In a small gearbox this gear takes the motion from a motor's worm and passes it to the next gear. It turns on a fixed 3 mm steel pin, both ways. Heights are along the pin, in mm.

- Worm: brass, single start, right hand, module 0.7, pitch diameter 8.4, axis at height 8.5 and 15.4 from the pin. Ratio 32:1.
- Next gear: 32 teeth of module 0.8, 19.6 from the pin, teeth from height 0 to 5.5. It must turn 17/32 as fast as this one.
- End stops: bosses round the pin at -0.2 and 11.5, 6.4 and 5.8 across.
- Load: 0.19 N m in normal use, 0.36 N m at the peak, at about 150 rpm. The worm slides at 2.1 m/s.
- PTFE grease, closed case.
- 120,000 a year.

Sliding at 2.1 m/s against brass settles the material: acetal, which runs well on metal with grease. The ratios fix 32 teeth for the worm and 17 for the pinion, and both are moulded in one piece so that no joint carries the torque.

The next gear's tips reach 13.6 mm from its own axis, under this wheel's rim. The rim therefore starts at 6 mm, 0.5 mm above that gear's teeth, and is 5 mm wide, centred on the worm. Its teeth slant by the worm's 4.8 degrees. They would lock in a plain mould, so the ring that forms them is free to turn as the gear leaves it. A rim moulded smooth and hobbed would be 3.6 mm thick, and would sink.

The pinion's 28 N on 5.5 mm of tooth, with a form factor of 0.3, gives about 21 MPa at the root, and 40 MPa at the peak. These sums leave out the notch: at sharp corners the stress would be higher still, and cracks would start there. The pinion's roots therefore have a radius of 0.2 mm, which lessens the notch but doesn't remove it; the next gear's tips pass 0.2 mm above the roots, so they stay clear of it.

Ring-shaped hollows keep rim, web and hub at about 1 to 2 mm, which limits sinking. The bore is 3.15 mm. The gate stands on a post beside the hub, clear of the end stop.

The part in FreeCAD (millimetres):

```python
"""Worm wheel. The pin is the Z axis, and the brief's height 0 lies at z = 26.5."""

import FreeCAD as App
import Part
from FreeCAD import Vector
from math import acos, atan, cos, degrees, pi, radians, sin, tan

DRAFT = 1
FINE = 0.7
MEDIUM = 0.8
BACKLASH = 0.12
TOOTH_ROOT_R = 0.2  # at the pinion's roots, under the next gear's tips
WHEEL_TEETH = 32
PINION_TEETH = 17
WORM_PITCH_D = 8.4
LEAD_ANGLE = atan(FINE / WORM_PITCH_D)
Z_MOTOR = 35
Z_STEP = 26.5
WHEEL_W = 5
PIN_D = 3
GATE_POST_D = 2
GEAR_GATE = (4.3, 0)


def lean(height, draft=DRAFT):
    return abs(height) * tan(radians(draft))


def bar(a, b, thickness, z):
    """The outline of a round-ended bar along X, from a to b at height z."""
    (xa, y), (xb, _), r = a, b, thickness / 2
    return Part.Wire([
        Part.LineSegment(Vector(xa, y - r, z), Vector(xb, y - r, z)).toShape(),
        Part.Arc(Vector(xb, y - r, z), Vector(xb + r, y, z), Vector(xb, y + r, z)).toShape(),
        Part.LineSegment(Vector(xb, y + r, z), Vector(xa, y + r, z)).toShape(),
        Part.Arc(Vector(xa, y + r, z), Vector(xa - r, y, z), Vector(xa, y - r, z)).toShape(),
    ])


def teeth(module, count, root_r=0):
    """Involute teeth of 20 degrees, the first on +X; root_r rounds the corners between straight flanks and roots."""
    pitch, angle = module * count / 2, radians(20)
    base, root, tip = pitch * cos(angle), pitch - 1.25 * module, pitch + module

    def involute(r):
        return tan(acos(min(base / r, 1))) - acos(min(base / r, 1))

    def half(r):
        return (pi * module - BACKLASH) / 4 / pitch + involute(pitch) - involute(r)

    def point(r, turn):
        return Vector(r * cos(turn), r * sin(turn), 0)

    low, step, edges = max(base, root), 2 * pi / count, []
    foot = (root * (root + 2 * root_r)) ** 0.5  # the rounding meets the flank at this radius
    inset = atan(root_r / foot)  # and the root circle at this angle from the flank

    def flank(turn, side):
        """The edges of one flank, from the root to the tip."""
        run = []
        corner = point(foot, turn + side * half(low))
        if root_r:
            centre = point(root + root_r, turn + side * (half(low) + inset))
            end = point(root, turn + side * (half(low) + inset))
            out = (corner - centre) + (end - centre)
            out.normalize()
            run.append(Part.Arc(end, centre + out * root_r, corner).toShape())
        if low > root:
            run.append(Part.LineSegment(corner, point(low, turn + side * half(low))).toShape())
        run.append(Part.Arc(*[point(r, turn + side * half(r)) for r in (low, (2 * low + tip) / 3, tip)]).toShape())
        return run

    for turn in [k * step for k in range(count)]:
        edges += flank(turn, -1)
        edges.append(Part.Arc(*[point(tip, turn + side * half(tip)) for side in (-1, 0, 1)]).toShape())
        edges += reversed(flank(turn, 1))
        edges.append(Part.Arc(*[point(root, turn + t) for t in (half(low) + inset, step / 2, step - half(low) - inset)]).toShape())
    return Part.Wire(edges)


def gear(module, count, z0, z1):
    face = Part.Face(teeth(module, count, TOOTH_ROOT_R))
    return face.extrude(Vector(0, 0, z1 - z0)).translated(Vector(0, 0, z0))


low, high = Z_MOTOR - WHEEL_W / 2, Z_MOTOR + WHEEL_W / 2
twist = degrees(WHEEL_W * tan(LEAD_ANGLE) / (FINE * WHEEL_TEETH / 2))

# Helical teeth: a straight sweep, turned by a helix
profile = teeth(FINE, WHEEL_TEETH)
profile.rotate(Vector(0, 0, 0), Vector(0, 0, 1), -twist / 2)
spine = Part.Wire([Part.LineSegment(Vector(0, 0, 0), Vector(0, 0, WHEEL_W)).toShape()])
helix = Part.makeHelix(WHEEL_W * 360 / twist, WHEEL_W, FINE * WHEEL_TEETH / 2)
sweep = Part.BRepOffsetAPI.MakePipeShell(spine)
sweep.setAuxiliarySpine(helix, True, 0)
sweep.add(profile)
sweep.build()
sweep.makeSolid()
wheel = sweep.shape().translated(Vector(0, 0, low))

wheel = wheel.fuse(gear(MEDIUM, PINION_TEETH, Z_STEP, low))

# Ring groove in the pinion
depth = low - 0.5 - Z_STEP
groove = Part.makeCone(3.9, 3.82, depth, Vector(0, 0, Z_STEP)).cut(
    Part.makeCone(2.7, 2.78, depth, Vector(0, 0, Z_STEP)))
wheel = wheel.cut(groove)

# Pocket in the top, with the hub and the gate post in it
floor = low + 1.8
top = high + 0.3
wheel = wheel.cut(Part.makeCone(8.3 - lean(high - floor), 8.3, high - floor, Vector(0, 0, floor)))
hub = Part.makeCone(3, 3 - lean(top - low), top - low, Vector(0, 0, low))
post = Part.makeLoft([
    bar((2, 0), GEAR_GATE, GATE_POST_D + 2 * lean(top - floor), floor),
    bar((2, 0), GEAR_GATE, GATE_POST_D, top),
], True, True)
wheel = wheel.fuse(hub).fuse(post).removeSplitter()

# Pin hole with a lead-in at its mouth
hole_r, lead = (PIN_D + 0.15) / 2, 0.3
wheel = wheel.cut(Part.makeCylinder(hole_r, top - Z_STEP, Vector(0, 0, Z_STEP)))
wheel = wheel.cut(Part.makeCone(hole_r + lead, hole_r, lead, Vector(0, 0, Z_STEP)))

result = wheel.removeSplitter()
Part.show(result)
```
